- Keeps fingers off a chain sprocket inside a hollow leg. The leg's rear wall has 28 mm holes that a finger can pass, level with the sprocket and above it.
- Datum: sprocket axis, y forward, z up.
- The chain runs round a 50 mm radius and leaves forward.
- Space: 85 mm between the leg's side walls; rear wall's inner face at y -60; the floor 59 mm below the axis, falling 2.8 degrees forward. A 12 mm post crosses from side wall to side wall at y -37, z 64.
- The floor has two 5.5 mm holes at y -39 and -9, reached only from below.
- Load: a finger's push. Oil, dust and some water.
- Quantity: 300 a year.

Fingers come from behind and from above, while the chain leaves forward. The guard is therefore a C, open to the front: a roof, a back and a foot, bent twice from 2 mm S235 and powder coated.

The back stands 3 mm off the leg's rear wall and leaves about 5 mm to the chain. The roof's underside is 54 mm above the axis, 4 mm over the chain, and reaches 35 mm ahead of it to cover the holes higher up. Its top passes 2 mm under the post. The foot lies flat on the sloping floor and stops 3 mm past the axis.

It is 79 mm wide, so it slides between the side walls with 3 mm on each side. A loose nut would be hard to hold under the sprocket, so the foot has two 6.4 mm holes for self-clinching M5 nuts, and the screws come up from below.

The part in CadQuery (millimetres):

```python
"""Chain guard. The sprocket's axis lies at y 5, z 200; x = 0 is midway between the leg's side walls."""

from math import atan2, cos, sin, tan
import cadquery as cq

CLINCH = {5: (6.4, 8.7, 2), 6: (8.7, 11, 4)}  # self-clinching nuts: hole, body, height
THIN = 2
LEG_W = 90
LEG_T = 3
LEG_TOP = 716
LEG_ROOM = LEG_W - LEG_T - THIN
COLUMN_REAR = 40
HEEL_Y = -57
LEG_TOE = (550, 112)
LEG_BACK = [LEG_TOE, (HEEL_Y, 142), (HEEL_Y, 266), (COLUMN_REAR, 500), (COLUMN_REAR, LEG_TOP - LEG_T)]
GUARD_SCREW_Y = (-34, -4)
GUARD_REAR = -52
GUARD_TOP = 256
GUARD_ENDS = (8, 40)

FLOOR_TILT = atan2(LEG_BACK[1][1] - LEG_TOE[1], LEG_TOE[0] - HEEL_Y)


def on_floor(y, up=0):
    """The (y, z) of a place so far above the underside of a leg, measured square to it."""
    return (
        y + up * sin(FLOOR_TILT),
        LEG_BACK[1][1] - (y - HEEL_Y) * tan(FLOOR_TILT) + up * cos(FLOOR_TILT),
    )


heel, toe = (on_floor(y, THIN) for y in (GUARD_REAR, GUARD_ENDS[0]))
section = [
    (GUARD_ENDS[1], GUARD_TOP),
    (heel[0], GUARD_TOP),
    heel,
    toe,
    on_floor(GUARD_ENDS[0], 2 * THIN),
    on_floor(GUARD_REAR + THIN * (1 - sin(FLOOR_TILT)), 2 * THIN),
    (heel[0] + THIN, GUARD_TOP - THIN),
    (GUARD_ENDS[1], GUARD_TOP - THIN),
]
guard = cq.Workplane("YZ").polyline(section).close().extrude(LEG_ROOM / 2 - 3, both=True)

# bends: inside, then outside
guard = guard.edges("|X and <<Y[-2]").fillet(THIN)
guard = guard.edges("|X and <Y").fillet(2 * THIN)

floor = cq.Plane(
    origin=(0, *on_floor(0, 2 * THIN)),
    xDir=(1, 0, 0),
    normal=(0, sin(FLOOR_TILT), cos(FLOOR_TILT)),
)
guard = (
    guard.copyWorkplane(cq.Workplane(floor))
    .pushPoints([(0, y / cos(FLOOR_TILT)) for y in GUARD_SCREW_Y])
    .hole(CLINCH[5][0])
)

result = guard
```
